A robot's waist turns more than once round, so its end stop works through a sliding pin. This part turns with the arm and pushes that pin.

The datum is the waist axis and the underside of the reducer's flange, measuring downward. The flange is 25 thick and 250 across. Two of its M10 screw places, at radius 116.5 and ±11.25° from straight ahead, are yours. A round nose of 210 hangs below the flange.

The pin is 20 across, and its top is 1 below the flange. It slides ±44 along a straight line that passes 152 behind the axis. The arm must stop at 188° each way.

The fixed base lies 21 below the flange out to radius 122, and the pin's guide lies 23 below. The outer cover leaves a radius of 196.

Design for the drive's peak of 2,450 N m, about 15.6 kN at the pin. 300 a year.

The stop angle sets the tongue's width. With the pin at its end, 44 across and 152 back, it stands 16.1° past straight behind. A tongue 24 wide against a 20 pin takes off asin(22/158) = 8°, so the arm stops at 188°.

The tongue reaches radius 166, past the pin's centre at 158. It is 20 thick, which leaves 1 mm over the base. At the tongue's root, 15.6 kN × 17 mm / 1,920 mm³ is about 140 MPa, moderate for C45.

The outline is laser-cut from plate, and the holes are made on the mill. The foot widens to 68 for the two screws, and its inner edge is hollowed to clear the nose by 0.5. The heads are sunk 1 below the surface. In a hard stop each screw sees about 16.5 kN sideways. That is more than friction holds, so the screws then bear in shear.

The model, in OpenSCAD:

```openscad
// J1 stop dog.

$fn = 96;

eps = 0.01;

CLEARANCE = 11;
COUNTERBORE = 18;

J1_REDUCER_NOSE = 210;
J1_REDUCER_CASE_BOLTS = [233, 16];  // across, count

J1_DOG = [[95, 34], [124, 34], [140, 12], [166, 12]];  // half its outline
J1_DOG_RADII = [0, 6, 12, 3];
J1_DOG_HIGH = 20;
J1_DOG_GRIP = 9;  // under the screws' heads

function unit(v) = v / norm(v);

// The arc of radius r that rounds the corner p between a and b.
function corner(a, p, b, r, steps = 24) =
    r == 0 ? [p] :
    let (
        u = unit(a - p),
        v = unit(b - p),
        half = acos(u * v) / 2,
        centre = p + unit(u + v) * r / sin(half),
        start = p + u * r / tan(half) - centre,
        first = atan2(start[1], start[0]),
        sweep = sign(cross(p - a, b - p)) * (180 - 2 * half)
    )
    [for (i = [0 : steps])
        let (angle = first + sweep * i / steps)
        centre + r * [cos(angle), sin(angle)]];

// A polygon whose corners have these radii.
module rounded(points, radii) {
    n = len(points);
    polygon([for (i = [0 : n - 1])
        each corner(points[(i + n - 1) % n], points[i], points[(i + 1) % n], radii[i])]);
}

// Its root is hollowed to clear the reducer's nose.
module j1_dog_outline() {
    last = len(J1_DOG) - 1;
    difference() {
        rounded(
            concat([for (p = J1_DOG) [p[0], -p[1]]], [for (i = [last : -1 : 0]) J1_DOG[i]]),
            concat(J1_DOG_RADII, [for (i = [last : -1 : 0]) J1_DOG_RADII[i]])
        );
        circle(r = J1_REDUCER_NOSE / 2 + 0.5, $fn = 360);
    }
}

module screw_hole() {
    translate([0, 0, -eps])
        cylinder(d = CLEARANCE, h = J1_DOG_HIGH + 2 * eps);
    translate([0, 0, J1_DOG_GRIP])
        cylinder(d = COUNTERBORE, h = J1_DOG_HIGH - J1_DOG_GRIP + eps);
}

module j1_stop_dog() {
    difference() {
        linear_extrude(J1_DOG_HIGH)
            j1_dog_outline();
        for (side = [-1, 1])
            rotate([0, 0, side * 180 / J1_REDUCER_CASE_BOLTS[1]])
                translate([J1_REDUCER_CASE_BOLTS[0] / 2, 0, 0])
                    screw_hole();
    }
}

j1_stop_dog();
```
